We need something on the chassis floor that keeps a battery pack in its place while the machine drives and bumps.

The pack is 170 × 260 × 200 mm, weighs 11 kg, and has 5 mm chamfers round its bottom. A separate clamp holds it down from above. People drop it in and lift it out by hand, from above, without seeing its foot.

From the pack's centre: a Ø20 post stands 107 mm to one side and 22 mm forward. The pack's socket is on its front end, from 124 mm above its bottom. Allow 110 N sideways, which is 1 g. Drips must not collect under the pack. The floor is flat steel, with a 120 × 210 mm opening under the pack's middle. 120 a year.

The clamp takes the lifting forces, so this piece only has to locate the pack's foot. A shallow tray does that: 3 mm S235, laser-cut, with four sides folded up, welded to the floor and powder coated.

- Inside it measures 171.4 × 261.4 mm, 0.7 mm of play a side. A pack dropped in blind still finds its way, and it can't shift far.
- The walls are 35 mm high: enough to catch the foot, and far below the socket at 124 mm.
- The inside bend radius is 3 mm. The pack's 5 mm chamfer clears it, so the pack sits flat.
- The corners are left open by 12 mm. They drain the tray, and spare four corner welds.
- Outside it is 177.4 mm wide, which leaves 8 mm to the post.

The part in CadQuery (millimetres):

```python
"""Pack pan."""

import cadquery as cq

PACK_W = 170
PACK_L = 260
PAN_T, PAN_H, PAN_PLAY = 3, 35, 0.7


def block(width, length, radius):
    """A block on the XY plane, its bottom edges along Y rounded."""
    return (
        cq.Workplane("XY")
        .box(width, length, PAN_H, centered=(True, True, False))
        .faces("<Z")
        .edges("|Y")
        .fillet(radius)
    )


def bent(width, length):
    """A channel of bent sheet that runs along Y, width over its walls."""
    inside = block(width - 2 * PAN_T, length, PAN_T).translate((0, 0, PAN_T))
    return block(width, length, 2 * PAN_T).cut(inside)


half_w, half_l = PACK_W / 2 + PAN_PLAY + PAN_T, PACK_L / 2 + PAN_PLAY + PAN_T
corner = 2 * PAN_T + 6  # open corners drain the pan

sides = bent(2 * half_w, 2 * (half_l - corner))
ends = bent(2 * half_l, 2 * (half_w - corner)).rotate((0, 0, 0), (0, 0, 1), 90)

result = sides.union(ends)
```
